A toy figure's head is held to its torso by one flat link behind the torso plate. Design that link. Datum: midway between the two torso screws, z upward.

- Two M3 screws at x = ±5, z = 0 clamp it to the back of the torso plate, whose top edge is at z = 14.
- Two M3 studs at x = ±5, z = 30 carry the head. Their shoulders lie flush with the torso plate's back face, and they stand 5 mm out, including room for a 2.4 mm nut.
- Neighbours on either side leave 40 mm of width.
- Worst load: 20 N backwards on the forehead at z = 70, with the torso held.
- Pupils reuse the piece in other models built on a 10 mm hole grid.
- 20,000 a year.

The forehead push bends the link most at the torso screws: 20 N × 70 mm = 1,400 N mm. The stud length allows at most 2.6 mm of thickness, so I take 2 mm and look for a strong sheet. At 18 mm wide, less two 3.2 mm holes, the section modulus is 11.6 × 2² / 6 = 7.7 mm³ and the stress 181 MPa. FR4 laminate takes that with about a factor of two. A moulded plate would not.

The link is 38 × 18 mm, with 4 mm from hole centres to the edges. Two more pairs of holes at z = 10 and 20 complete the grid for other models. They cost no strength, because the bending moment is lower there than at the bottom pair.

It is drilled and routed from panel. The link will flex visibly under the full push, which does no harm to a head.

CAD program (OpenSCAD, mm):

```openscad
// Neck frame, drawn lying flat: y here is the brief's z, and the face on z = 0 goes against the torso plate.

$fn = 96;

GRID = 10;
HOLE = 3.2;
MARGIN = 4;
PLATE = 2;
CORNER = 1;
NECK_HOLES = [for (a = [-1, 1], k = [0:3]) [a * GRID / 2, k * GRID]];

// A frame that reaches one margin past its holes.
module frame_outline(holes) {
    xs = [for (p = holes) p[0]];
    ys = [for (p = holes) p[1]];
    low = [min(xs) - MARGIN, min(ys) - MARGIN];
    high = [max(xs) + MARGIN, max(ys) + MARGIN];

    offset(r = CORNER) offset(delta = -CORNER)
        translate(low) square(high - low);
}

linear_extrude(height = PLATE)
    difference() {
        frame_outline(NECK_HOLES);
        for (p = NECK_HOLES)
            translate(p) circle(d = HOLE);
    }
```
